An air cylinder opens and shuts the high-vacuum gate of our etch chamber. We need its piston, 200 a year.

The bore is 40 mm. From the front head's face to the rear wall it is 125 mm long, and the piston must travel exactly 112 mm, stopping against both ends.
- **Rod:** an M8 stud 12 mm long, behind a shoulder that lies level with the head's face when the gate is shut. At assembly only the piston's rear can be reached.
- **Air:** 0.5 MPa, with peaks of 0.6 MPa. In front it enters by a 3 mm hole in the head's face, 11.2 mm off the axis. At the rear it enters by an M5 port in the wall, centred 122 mm from the head. The seal must not cross that port.
- **Seal:** an O-ring of cord 2.62 mm.
- **Position:** switches outside sense a ring magnet, 30 x 20 x 4 mm, which travels with the piston. It must never strike an end.

Length comes first: 125 mm of cylinder less 112 mm of stroke leaves 13 mm. The piston is turned from 6061-T6, which doesn't divert the magnet's field as steel would.

A 19.9 mm core runs the full 13 mm, and a 39.8 mm land surrounds it from 1 to 8 mm. The first millimetre of core holds the land off the head, so that opening air can spread between them. The magnet slips on the core behind the land and is glued there, since a loose one could slide on to the rear wall. It ends at 12 mm, so the core strikes the rear wall and the magnet doesn't.

The seal groove squeezes the cord by 20%. With the gate open, the groove ends 118.2 mm from the head, and the port begins at 119.5 mm.

An M8 thread runs right through and takes at most 0.6 × π × 20² = 754 N, at the air's peak. Two 2.5 mm holes in the rear face, 7 mm off the axis, let a pin spanner tighten the piston on its rod. Thread locker then keeps it tight, and keeps air from leaking along the thread.

CAD program (build123d, mm):

```python
"""Gate piston."""

from functools import cache
from math import cos, radians, sin
from build123d import *

Z = Vector(0, 0, 1)
O = Vector(0, 0, 0)
FEED_TUBE_D = 12
RAM_BORE = 40
RAM_PISTON_L, RAM_PISTON_LAND, RAM_MAGNET, RAM_KEY_HOLE = 13, (1, 8), (30, 20, 4), (2.5, 7)
BORE_SEALS = {
    "Door shaft seal": (8, 1.78), "Shaft seal": (5.05, 1.78), "Rod seal": (7.1, 2.62), "Casing seal": (70, 2.62), "Bonnet seal": (25, 1.78),
    "Valve cap seal": (24, 1.78), "Piston seal": (24, 2.62), "Stem seal": (6.05, 2.62), "Cylinder seal": (20, 1.78), "Gate piston seal": (20, 2.62),
    "Feed seal": (FEED_TUBE_D / 2, 1.78),
}
GROOVE_WIDTH = 1.33
GLAND_DEPTH = 0.8


def aim(at, way, x=None):
    """The place at a point whose z runs along way."""
    return Plane(at, x_dir=x, z_dir=way).location


def polar(r, angle, z=0):
    return Vector(r * cos(radians(angle)), r * sin(radians(angle)), z)


def circle_of(r, count, z=0, start=0):
    return [polar(r, start + 360 * k / count, z) for k in range(count)]


def about(size, middle=0):
    return middle - size / 2, middle + size / 2


def rod(d, places, way, length, mode=Mode.ADD):
    with Locations(*[aim(at, way) for at in places]):
        Cylinder(d / 2, length, align=(Align.CENTER, Align.CENTER, Align.MIN), mode=mode)


def drill(d, places, way, depth):
    rod(d, places, way, depth, Mode.SUBTRACT)


def tap(thread, places, way, depth):
    drill(thread, places, way, depth)


def turned(profile, mode=Mode.ADD, start=0, arc=360):
    """A profile of (r, z) revolved about z."""
    with BuildSketch(Plane.XZ.rotated((0, 0, start))) as section:
        Polygon(*profile, align=None)
    add(revolve(section.sketch, Axis.Z, arc, mode=Mode.PRIVATE), mode=mode)


def ring(rs, zs, mode=Mode.ADD, start=0, arc=360):
    turned([(rs[0], zs[0]), (rs[1], zs[0]), (rs[1], zs[1]), (rs[0], zs[1])], mode, start, arc)


def spigot_groove(name, at, way=Z):
    r, cord = BORE_SEALS[name]
    with Locations(aim(at, way)):
        ring((r - GLAND_DEPTH * cord, r), about(GROOVE_WIDTH * cord), Mode.SUBTRACT)


@cache
def make_gate_piston():
    """A pin spanner in its two holes screws it and the rod home; the magnet sits on its boss."""
    with BuildPart() as piston:
        rod(RAM_MAGNET[1] - 0.1, [O], Z, RAM_PISTON_L)
        ring((0, RAM_BORE / 2 - 0.1), RAM_PISTON_LAND)
        spigot_groove("Gate piston seal", Z * sum(RAM_PISTON_LAND) / 2)
        tap(8, [O], Z, RAM_PISTON_L)
        drill(RAM_KEY_HOLE[0], circle_of(RAM_KEY_HOLE[1], 2, RAM_PISTON_L, 45), -Z, 4)
    return piston.part


result = make_gate_piston()
```
